The rear shield closes a servo motor's housing, carries the floating bearing and supports the encoder and its cover. z runs rearward from the housing's end face; angles are from horizontal.

- Housing: bore 101 H7, 7.5 mm deep; M5 threads on a 112 mm circle at 30° and every 90°.
- Bearing 17 × 40 × 12, from z = −7 to 5, 300 N radial. A spring washer behind it needs 1.5 mm. The 17 mm journal ends at z = 6.
- Cover: bore 65 mm, 5 mm deep, face at z = 8, four M4 screws on a 93 mm circle at 45°.
- Encoder plate at z = 12.5, two M3 screws on a 56 mm circle at 0° and 180°.
- Winding and insulation up to z = −2 between radii 31 and 46, its links up to −0.3 between 33 and 42. Within 3 mm of the axes of the cover's M4 screws, which lie between coils, all of it ends before z = −5. A rotor ring 44 mm across ends at −8.5.
- A lead grommet reaches in at top centre to radius 48.8, ending at z = −4.85, 17.2 mm wide.
- IP65; 20,000 a year.

This part has fits on both sides and many bosses, so it is die cast in A380, turned from each side, drilled and tapped.

The 5 mm plate has a spigot forward, with 0.04 mm of play, and a ring rearward for the cover. Each carries an O-ring groove. The bearing bore runs to z = 6.5, which leaves the washer its 1.5 mm. The hole behind is 18 mm, so the end of the journal cannot touch it.

The wall's inner face lies at z = 1.5, 1.8 mm from the winding's links. The cover's M4 holes would break through it, so small bosses on that face keep them blind and the seal whole.

Two bosses rise to z = 12.5 for the encoder plate, tied to the hub by 7 mm webs. A notch 25 mm wide and 2.5 mm deep in the spigot's tip lets the grommet and leads pass.

The model, in build123d:

```python
"""Rear shield."""

from math import cos, radians, sin, tan
from build123d import *

FRAME = 110
FLANGE_T = 12
STOCK, WALL, BLEND, CHAMFER = 0.5, 3, 1.5, 0.5
DRAFT_OUT, DRAFT_IN = 1.5, 3
PITCH = {3: 0.5, 4: 0.7, 5: 0.8, 6: 1}
CLEARANCE = {3: 3.4, 4: 4.5, 5: 5.5}
SEAT_D = 101
SPIGOT_L, SPIGOT_PLAY, SPIGOT_BORE = 7, 0.04, 95  # the shield is centred on a land of 3.5
GROOVE_W = 2
GROOVE_DEPTH = 1.2
GROOVE_AT = 1
TIE_PCD = 112
TIE_ANGLE = 30
HOUSING_L = 78
BLOCK_W = 68
REAR_T, REAR_R, REAR_EDGE_R, REAR_BARREL_D, REAR_PAD_D, REAR_PAD_H = 5, 3, 0.8, 111, 10, 2
REAR_BEARING = (17, 24.4, 40, 12)  # 6203
REAR_BEARING_AT, PRELOAD_GAP = 83, 1.5
REAR_FLOOR, REAR_BOSS_D, REAR_HOLE = 1.5, 47, 18  # the hole clears the end of the journal
LEAD_NOTCH = (25, 2.5)  # in the tip of its spigot, under the lead slot
COVER_LAND = 8
COVER_SEAT_D = 65
COVER_SPIGOT_L = 4.5
COVER_PCD = 93
COVER_THREAD = (4, 6.2, 7.5)
EAR_D = 10
BLIND_BOSS_D, BLIND_BOSS_H = 6.6, 2.7  # leaves 2.5 of air to the winding
PLATE_PCD, PLATE_THREAD, PLATE_WEB_W = 56, (3, 6.5, 8), 7
COVER_D = 71
HALF = FRAME / 2
HOUSING_END = FLANGE_T + HOUSING_L
REAR_BEARING_END = REAR_BEARING_AT + REAR_BEARING[3]
REAR_BOSS_END = REAR_BEARING_AT - HOUSING_END - CHAMFER
REAR_SEAT_FLOOR = REAR_BEARING_END + PRELOAD_GAP - HOUSING_END
COVER_SPIGOT_END = COVER_LAND + COVER_SPIGOT_L


def polar(r, angle):
    return r * cos(radians(angle)), r * sin(radians(angle))


def lean(height, angle=DRAFT_IN):
    return height * tan(radians(angle))


def circle_of(d, count, start=0):
    return [polar(d / 2, start + 360 * k / count) for k in range(count)]


TIES = circle_of(TIE_PCD, 4, TIE_ANGLE)
COVER_SCREWS = circle_of(COVER_PCD, 4, 45)
PLATE_SCREWS = circle_of(PLATE_PCD, 2)


def outline(corners, plane=Plane.XY):
    """A sketch through corners (u, v) or (u, v, radius)."""
    with BuildSketch(plane) as sketch:
        with BuildLine():
            Polyline(*[c[:2] for c in corners], close=True)
        make_face()
        for u, v, radius in (c for c in corners if len(c) == 3):
            fillet(sketch.vertices().sort_by_distance((u, v, 0))[0], radius)
    return sketch.sketch


def half_section(*corners):
    """A half section through (radius, z) corners, to be revolved about Z."""
    return outline(corners, Plane.XZ)


def tapped(size, thread, depth):
    """The room of a blind tapped hole that goes down from z = 0."""
    core = (size - PITCH[size]) / 2
    with BuildPart() as hole:
        revolve(half_section((0, 0), (size / 2, 0), (size / 2, -thread), (core, -thread), (core, -depth), (0, -depth - lean(core, 20))), Axis.Z)
    return hole.part


def spigot(seat_d, root, way, length=SPIGOT_L):
    """The turned contour of a spigot from its tip to its root; it points along way, +1 or -1."""
    r, tip = (seat_d - SPIGOT_PLAY) / 2, root + way * length
    return [(r - CHAMFER, tip), (r, tip - way * CHAMFER), (r, root)]


def ring_groove(seat_d, root, way):
    """The O-ring groove of that spigot: its bottom's radius and its two flanks."""
    return seat_d / 2 - GROOVE_DEPTH, *sorted((root + way * GROOVE_AT, root + way * (GROOVE_AT + GROOVE_W)))


def band(r0, r1, z0, z1):
    return half_section((r0, z0), (r1, z0), (r1, z1), (r0, z1))


REAR_BEARING_BORE = [(REAR_BEARING[2] / 2 + CHAMFER, REAR_BOSS_END), (REAR_BEARING[2] / 2, REAR_BOSS_END + CHAMFER), (REAR_BEARING[2] / 2, REAR_SEAT_FLOOR)]
REAR_HUB_END = REAR_SEAT_FLOOR + WALL


def ear(grow):
    """One of the cover's four ears, along X."""
    root, tip, half = COVER_SEAT_D / 2 + 0.6, (COVER_PCD + EAR_D) / 2 + grow, EAR_D / 2 + grow
    return outline([(root, -half - 2.5), (tip, 0.7 - half, half - 0.4), (tip, half - 0.7, half - 0.4), (root, half + 2.5)])


def rear_casting():
    spigot_end, boss_end, land, ring_end = -SPIGOT_L - STOCK, REAR_BOSS_END - STOCK, COVER_LAND + STOCK, COVER_SPIGOT_END + STOCK
    rim, bearing_r, ring_r, floor = SEAT_D / 2 + STOCK, REAR_BEARING[2] / 2 - STOCK / 2, COVER_SEAT_D / 2, REAR_SEAT_FLOOR - STOCK
    with BuildPart() as shield:
        with BuildSketch(Plane.XY.offset(-STOCK)) as plate:
            Circle(REAR_BARREL_D / 2)
            Rectangle(FRAME - 10, FRAME - 10, mode=Mode.INTERSECT)
            RectangleRounded(FRAME, BLOCK_W + 1, REAR_R)
            RectangleRounded(BLOCK_W + 1, FRAME, REAR_R)
            fillet([v for v in plate.vertices() if abs(Vector(v).length - REAR_BARREL_D / 2) < 0.01], REAR_R)
        extrude(amount=REAR_T + STOCK, taper=DRAFT_OUT + 1)
        fillet(shield.faces().sort_by(Axis.Z)[-1].edges(), REAR_EDGE_R)
        Cylinder(SEAT_D / 2 - 1, 4 * REAR_T, mode=Mode.SUBTRACT)
        revolve(half_section(
            (REAR_HOLE / 2 - STOCK, floor), (bearing_r - lean(floor - boss_end, 2.6), floor, 0.8), (bearing_r, boss_end), (REAR_BOSS_D / 2, boss_end),
            (REAR_BOSS_D / 2 + lean(REAR_FLOOR - boss_end, 4), REAR_FLOOR, BLEND), (SPIGOT_BORE / 2 - lean(REAR_FLOOR - spigot_end, 4), REAR_FLOOR, BLEND),
            (SPIGOT_BORE / 2, spigot_end), (rim - 0.3, spigot_end), (rim, -STOCK), (rim, REAR_T), (COVER_D / 2 + 0.3, REAR_T, 1), (COVER_D / 2, land),
            (ring_r + STOCK, land, 0.6), (ring_r + STOCK - 0.2, ring_end), (ring_r - WALL, ring_end), (ring_r - WALL - lean(ring_end - REAR_T, 4), REAR_T, 1),
            (REAR_BOSS_D / 2 + 0.4, REAR_T, 1), (REAR_BOSS_D / 2, REAR_HUB_END, 1), (REAR_HOLE / 2 - STOCK / 4, REAR_HUB_END)), Axis.Z)
        with BuildSketch(Plane.XY.offset(LEAD_NOTCH[1] - SPIGOT_L)):  # lets the grommet and the leads pass
            with Locations((0, SEAT_D / 2 - WALL)):
                Rectangle(LEAD_NOTCH[0], 4 * WALL)
        extrude(amount=-LEAD_NOTCH[1] - 2 * STOCK, taper=-10, mode=Mode.SUBTRACT)
        with BuildSketch(Plane.XY.offset(REAR_T - 1)):  # pads under the tie screws
            with Locations(*TIES):
                Circle(REAR_PAD_D / 2 + 0.2)
        extrude(amount=REAR_PAD_H + 1, taper=DRAFT_IN + 1)
        with BuildSketch(Plane.XY.offset(REAR_T - 1)):  # pads under the cover's ears
            with PolarLocations(0, 4, 45):
                add(ear(0.3))
        extrude(amount=land - REAR_T + 1, taper=DRAFT_IN + 1)
        with BuildSketch(Plane.XY.offset(REAR_FLOOR + 1)):  # bosses that keep those holes blind
            with Locations(*COVER_SCREWS):
                Circle(BLIND_BOSS_D / 2)
        extrude(amount=-BLIND_BOSS_H - 1, taper=DRAFT_IN + 1)
        with BuildSketch(Plane.XY.offset(REAR_T - 1)):  # bosses for the spring plate
            with Locations(*PLATE_SCREWS):
                Circle(4)
        extrude(amount=ring_end - REAR_T + 1, taper=DRAFT_IN + 0.5)
        with BuildSketch(Plane.XY.offset(REAR_T - 1)):  # webs that tie those bosses to the hub
            with PolarLocations(REAR_BOSS_D / 2 + 1, len(PLATE_SCREWS)):
                Rectangle(2 * WALL, PLATE_WEB_W)
        extrude(amount=REAR_HUB_END - REAR_T + 1, taper=DRAFT_IN + 0.5)
    return shield.part


front, back = spigot(SEAT_D, 0, -1), spigot(COVER_SEAT_D, COVER_LAND, 1, COVER_SPIGOT_L)
inner, far = SPIGOT_BORE / 2 - 8, 2 * COVER_LAND
with BuildPart() as shield:
    add(rear_casting())
    revolve(half_section((inner, -SPIGOT_L), *front, (FRAME, 0), (FRAME, -far), (inner, -far)), Axis.Z, mode=Mode.SUBTRACT)
    revolve(half_section((0, COVER_SPIGOT_END), *back, (FRAME, COVER_LAND), (FRAME, far), (0, far)), Axis.Z, mode=Mode.SUBTRACT)
    for groove_r, *flanks in (ring_groove(SEAT_D, 0, -1), ring_groove(COVER_SEAT_D, COVER_LAND, 1)):
        revolve(band(groove_r, HALF, *flanks), Axis.Z, mode=Mode.SUBTRACT)
    revolve(half_section((0, -far), (inner, -far), (inner, REAR_BOSS_END), *REAR_BEARING_BORE, (REAR_HOLE / 2, REAR_SEAT_FLOOR), (REAR_HOLE / 2, far), (0, far)), Axis.Z, mode=Mode.SUBTRACT)
    with Locations(*TIES):
        Hole(CLEARANCE[5] / 2)
    with Locations(*[(*at, COVER_LAND) for at in COVER_SCREWS]):
        add(tapped(*COVER_THREAD), mode=Mode.SUBTRACT)
    with Locations(*[(*at, COVER_SPIGOT_END) for at in PLATE_SCREWS]):
        add(tapped(*PLATE_THREAD), mode=Mode.SUBTRACT)

result = shield.part
```
